Inside a toy robot's head one plate carries a launcher for foam discs, 35 × 5 mm. From the disc magazine's axis, x to the left, y to the rear, a 20 mm rotor turns at (27, -20), its 6.6 mm hub passing down through the plate; a soft 9 mm bumper with a 3.9 mm bore sits at (-21, -20). Below, a gear train runs straight from the rotor to a crank at (0, 19.6) with 10 mm throw and a 4 mm pin, on 2 mm pins at 10.1 mm steps; a tray screwed on at (26.7, 4) and (4, -11.5), 11.6 mm below the plate's underside, holds the pins' lower ends. The magazine carries the rotor on its motor's shaft. It lies 6.2 mm above the plate, on screws at (±25, 17), (36, -4), (-27, -29), and has 3.15 mm locating holes at (32, 7), (-33, -14). A 38.2 mm wide pusher shares the discs' path. The head grips the plate in 1.86 mm slots out to x ±47, y ±15.1. Eight 0.9 mm wires pass down at (-32, 10). Gear load reaches 8 N. 100,000 yearly.

Rotor, bumper, gears and magazine must keep their distances, so one ABS moulding places them all. The track and the magazine's posts stand on top and the gear posts hang below, so a plain two-part mould makes it.

- The plate is 1.8 mm thick, with wings that slip into the head's slots. No screws are needed there.
- Two walls form a track 38.6 mm wide at its floor, which gives the pusher 0.2 mm to each side. They are cut away round rotor and bumper so that these can touch the disc.
- The bumper is pressed on a 4 mm post.
- Two dowels on the plate place the magazine, and with it whatever it carries, before the screws go in.
- A 24.8 mm hole lets the crank's pin sweep its circle; the track's floor remains at both sides to carry the pusher.
- A 9 mm hole with an open throat takes the head's wires, so leads with plugs can be laid in sideways.

The part in CadQuery (millimetres):

```python
"""Deck. The origin lies on the magazine's axis, 14.8 above the plate's top; z points up."""

import math
import cadquery as cq

RIB = 1.3
SEAT, LEAD_IN = 0.05, 0.3  # play of a pin that lies captive between two blind holes; chamfer at the mouth of a bore
DRAFT = 0.7
PIN_DRAFT = 0.5
RIB_ROOT = 0.4
PEG_D = 3.0
FAR = 80  # reach of a cutter that runs out of the piece
PILOT = 2.0
BOSS = 5.2
GEAR_PIN_D = 2
GEAR_PIN_LENGTH = 10
MODULE = 0.5
PINION_TEETH = 10
WHEEL_TEETH = 30
CAM_TEETH = 60
WHEEL_FACE, PINION_FACE, GEAR_STEP, END_PLAY = 1.5, 2.2, 2.0, 0.15
LAST_FACE = 3.7
GEAR_LENGTHS = (WHEEL_FACE + PINION_FACE, WHEEL_FACE + PINION_FACE, GEAR_STEP + LAST_FACE)
CENTRES = MODULE * (PINION_TEETH + WHEEL_TEETH) / 2 + 0.1
CAM_CENTRES = MODULE * (PINION_TEETH + CAM_TEETH) / 2 + 0.1
DECK_Z, PLATE, TRACK_HIGH = -14.8, 1.8, 6.2
TRACK_X = 19.3
TRACK_END = 35.5
COVER_Z = DECK_Z + TRACK_HIGH
DECK = ((22, -37.8), (31, -33, 4), (41, -23, 4), (42, -15), (46.7, -15), (46.7, 15), (40, 15), (28, 31, 6), (16, 40, 2))  # its left half
COVER_SCREWS, COVER_DOWELS = ((25, 17), (-25, 17), (36, -4), (-27, -29)), ((32, 7), (-33, -14))
ROTOR_AT = (27, -20)
ROTOR_D = 20
ROTOR_HUB = 6.6
NIP = 33.5
BUMPER_D, BUMPER_POST = 9, 4
BUMPER_AT = (ROTOR_AT[0] - ROTOR_D / 2 - NIP - BUMPER_D / 2, ROTOR_AT[1])
TRAIN = 3 * CENTRES + CAM_CENTRES
CAM_AT = (0, ROTOR_AT[1] + math.sqrt(TRAIN**2 - ROTOR_AT[0] ** 2))
FEED_GEARS = [tuple(a + (b - a) * k * CENTRES / TRAIN for a, b in zip(ROTOR_AT, CAM_AT)) for k in (1, 2, 3)]
FEED_ZS = [-27 + k * GEAR_STEP for k in range(4)]
FEED_PIN_ZS = [-29 + 1.6 * k for k in range(3)]
FEED_FLOOR, FEED_SCREWS = -28.2, ((26.7, 4), (4, -11.5))
LOOM_HOLE, LOOM_THROAT = ((-32, 10), 9), (127, 4)  # the wires are laid in through the throat: its way and width
THROW = 10
CAM_PIN = 4


def slope(angle):
    return math.tan(math.radians(angle))


def polar(radius, angle, centre=(0, 0)):
    return centre[0] + radius * math.cos(math.radians(angle)), centre[1] + radius * math.sin(math.radians(angle))


def flipped(points):
    return tuple((-p[0], *p[1:]) for p in points)


def symmetric(half):
    return (*half, *flipped(half)[::-1])


def posts(spots, diameter, tip, root, draft=DRAFT):
    """Round bosses or cored holes: that diameter at tip, and wider by their draft toward root."""
    length = abs(root - tip)
    cone = cq.Solid.makeCone(diameter / 2, diameter / 2 + length * slope(draft), length, cq.Vector(0, 0, tip), cq.Vector(0, 0, root - tip))
    return cq.Workplane("XY").pushPoints(spots).eachpoint(lambda place: cone.moved(place))


def bores(spots, diameter, start, end):
    return cq.Workplane("XY", origin=(0, 0, start)).pushPoints(spots).circle(diameter / 2).extrude(end - start)


def cored(spots, diameter, mouth, end):
    """Deep holes: that diameter at the mouth, and narrower by the pin's draft toward the end."""
    return posts(spots, diameter, mouth, end, -PIN_DRAFT)


def lead_ins(spots, diameter, mouth):
    """Chamfers at the mouths of bores that run up from there."""
    return posts(spots, diameter - 0.1, mouth + LEAD_IN + 0.05, mouth - 0.1, 45)


def loom_way():
    (spot, hole), (way, throat) = LOOM_HOLE, LOOM_THROAT
    middle = polar(FAR / 8, way, spot)
    slot = cq.Workplane("XY", origin=(*middle, FEED_FLOOR)).slot2D(FAR / 4 + throat, throat, way).extrude(-FEED_FLOOR)
    return bores([spot], hole, FEED_FLOOR, 0).union(slot)


def deck_outline():
    """The deck's outline, as a block from the feed's floor up to the origin."""
    points = symmetric(DECK)
    block = cq.Workplane("XY", origin=(0, 0, FEED_FLOOR)).polyline([p[:2] for p in points]).close().extrude(-FEED_FLOOR)
    for x, y, *radius in points:
        if radius:
            block = block.edges(cq.selectors.NearestToPointSelector((x, y, FEED_FLOOR / 2))).fillet(radius[0])
    return block


bottom = DECK_Z - PLATE

# the track's walls, with gaps for the rotor and the bumper
wall_start = DECK[0][1] + 0.2
wall_length = TRACK_END - wall_start
wall_high = TRACK_HIGH + 0.5
spread = 2 * wall_high * slope(DRAFT)
walls = (
    cq.Workplane("XY", origin=(TRACK_X + 0.1 + RIB / 2, wall_start + wall_length / 2, DECK_Z - 0.5))
    .rect(RIB + spread, wall_length + spread)
    .workplane(offset=wall_high)
    .rect(RIB, wall_length)
    .loft(ruled=True)
    .mirror("YZ", union=True)
    .cut(posts([ROTOR_AT], ROTOR_D + 2, bottom, 0))
    .cut(posts([BUMPER_AT], BUMPER_D + 1.5, bottom, 0))
)

# the plate is trimmed to its outline once the roots are rounded
part = (
    cq.Workplane("XY", origin=(0, 0, bottom))
    .rect(2 * FAR, 2 * FAR)
    .extrude(PLATE)
    .union(walls)
    .union(posts(COVER_SCREWS, BOSS, COVER_Z, DECK_Z - 0.5))
    .union(posts(COVER_DOWELS, PEG_D + 1, COVER_Z, DECK_Z - 0.5))
    .union(bores(COVER_DOWELS, PEG_D, DECK_Z, COVER_Z + PLATE))
    .edges(cq.selectors.BoxSelector((-60, -60, DECK_Z - 0.1), (60, 60, DECK_Z + 0.1)))
    .fillet(RIB_ROOT)
    .intersect(deck_outline())
)

part = (
    part.union(posts([BUMPER_AT], BUMPER_POST, COVER_Z, DECK_Z - 0.5))
    .union(posts(FEED_SCREWS, BOSS, FEED_FLOOR, bottom + 0.5))
    .union(posts([CAM_AT], 2 * THROW + CAM_PIN + 3.6, FEED_ZS[3] + LAST_FACE + END_PLAY, bottom + 0.5))
)
for spot, z, length, pin in zip(FEED_GEARS, FEED_ZS, GEAR_LENGTHS, FEED_PIN_ZS):
    part = (
        part.union(posts([spot], GEAR_PIN_D + 2 * RIB, z + length + END_PLAY, bottom + 0.5))
        .cut(bores([spot], GEAR_PIN_D + SEAT, FEED_FLOOR, pin + GEAR_PIN_LENGTH + 0.1))
        .cut(lead_ins([spot], GEAR_PIN_D + SEAT, z + length + END_PLAY))
    )

result = (
    part.cut(bores([CAM_AT], 2 * THROW + CAM_PIN + 0.8, FEED_FLOOR, DECK_Z))
    .cut(bores([ROTOR_AT], ROTOR_HUB + 0.8, FEED_FLOOR, DECK_Z))
    .cut(loom_way())
    .cut(cored(COVER_SCREWS, PILOT, COVER_Z, bottom - 1))
    .cut(cored(FEED_SCREWS, PILOT, FEED_FLOOR, bottom))
)
```
